A cabinet encloses the lift of a robot arm. Its roof needs a sheet that closes it round the opening into which the arm's mounting plate sinks. Sizes are from the lift's axis, x to the rear.
- Walls' inside faces: x -235 and 348, y ±213. The side and rear walls bend inward over the roof with a 2 mm inside radius.
- The side walls' flanges lie on top of this sheet and are held by M5 screws at x -190, 45 and 280, y ±192. Only the top can be reached with a driver.
- Mounting plate: 260 square about the axis, with a tail 200 wide that ends at x 278. It moves up and down through the opening and mustn't touch.
- A pan is welded on below, 450 x 300, from x -150.
- A foam strip 15 wide seals the rim from below.
- IP54, indoors. 150 a year.

It carries only a pan and some foam, so a flat 2 mm sheet of DC01 is enough. The laser cuts outline, opening and holes in one go, and there is nothing to fold.

The sheet runs from x -233 to 344 and to y ±210. That stops it short of where the walls' bends begin, so it lies flat under their flanges; the foam below closes the gap that is left.

The opening follows the mounting plate with 3 mm of play all round, tail included. This keeps the slot narrow while the plate passes freely.

Nobody can hold a nut under the roof, so six 6.4 mm holes take clinch nuts, pressed in from below before the roof is fitted. The screws then go in from the top, through the side walls' flanges.

CAD program (build123d, mm):

```python
"""Hood top."""

from dataclasses import dataclass
from build123d import *

LEAD = 0.5
SHEET, BEND = 2, 2
CAB_SEAM = -235
CAB_REAR = 350
CAB_W = 430
SEAM_GAP = 2
GASKET = 2
HOOD_Y = 192
HOOD_TOP_X = (-190, 45, 280)
ARM_PLATE = 260
BOX_REAR = 278
BOX_W = 200
Z = Vector(0, 0, 1)


def spot(origin, out=Z):
    """A place on a face; its z points out of the metal."""
    return Plane(origin, z_dir=out).location


def outline(points, plane=Plane.XY):
    with BuildSketch(plane) as sketch:
        with BuildLine():
            Polyline(*points, close=True)
        make_face()
    return sketch.sketch


def broken(points, size=LEAD):
    """A turned section, drawn anticlockwise, with a lead-in on each square outer corner."""
    result = []
    for before, corner, after in zip(points[-1:] + points, points, points[1:] + points[:1]):
        p, a, b = Vector(corner), Vector(corner) - Vector(before), Vector(after) - Vector(corner)
        square = a.normalized().cross(b.normalized()).Z > 0.99 and corner[0] > 0
        c = min(size, 0.45 * a.length, 0.45 * b.length)
        result += [(q.X, q.Y) for q in (p - a.normalized() * c, p + b.normalized() * c)] if square else [corner]
    return result


def turn(points, lead=LEAD, mode=Mode.ADD):
    """Revolves a section of (radius, z) about z."""
    revolve(outline(broken(points, lead) if lead else points, Plane.XZ), Axis.Z, mode=mode)


def slab(x0, x1, y0, y1, z0, z1, mode=Mode.ADD):
    with Locations((x0, y0, z0)):
        Box(x1 - x0, y1 - y0, z1 - z0, align=Align.MIN, mode=mode)


@dataclass
class Holes:
    """A pattern of like holes."""
    at: list
    d: float
    depth: float
    thread: float = 0  # tapped length; d is then the major diameter
    pitch: float = 0
    sink: float = 0  # 90 degree countersink
    counter: tuple = ()  # counterbore: diameter, depth
    reamed: bool = False
    through: bool = True

    core = property(lambda h: round((h.d - h.pitch) * 20) / 20)


def hole_form(h):
    r, above = h.d / 2, 2 if h.sink else 0.5
    mouth = [(r, above)]
    if h.sink:
        mouth = [(h.sink / 2 + above, above), (r, r - h.sink / 2)]
    if h.counter:
        mouth = [(h.counter[0] / 2, above), (h.counter[0] / 2, -h.counter[1]), (r, -h.counter[1])]
    end = [(r, -h.depth - 0.5), (0, -h.depth - 0.5)]
    if not h.through:
        c = h.core / 2
        end = [(r, -h.thread), (c, -h.thread)] * bool(h.thread) + [(c, -h.depth), (0, -h.depth - 0.6 * c)]
    with BuildPart() as form:
        turn([(0, above), *mouth, *end], 0)
    return form.part


def drill(*patterns):
    for h in patterns:
        form = hole_form(h)
        with Locations(*h.at):
            add(form, mode=Mode.SUBTRACT)


CLINCH_HOLE = 6.4
CAB_Y = CAB_W / 2
TURN = SHEET + BEND  # from a bent sheet's outside to where its bend begins
HOOD_REAR = CAB_REAR - SHEET - GASKET - TURN


def top_screws(z, out, sides=(-1, 1)):
    return [spot((x, side * HOOD_Y, z), out) for side in sides for x in HOOD_TOP_X]


def arm_plate_outline(play=0):
    with BuildSketch() as sketch:
        Rectangle(ARM_PLATE + 2 * play, ARM_PLATE + 2 * play)
        Rectangle(BOX_REAR + play, BOX_W + 2 * play, align=(Align.MIN, Align.CENTER))
        fillet(sketch.vertices(), 4)
    return sketch.sketch


with BuildPart() as top:
    slab(CAB_SEAM + SEAM_GAP, HOOD_REAR + GASKET, TURN + 1 - CAB_Y, CAB_Y - TURN - 1, 0, SHEET)
    extrude(arm_plate_outline(3), SHEET, mode=Mode.SUBTRACT)
    drill(Holes(top_screws(SHEET, Z), CLINCH_HOLE, SHEET))

result = top.part
```
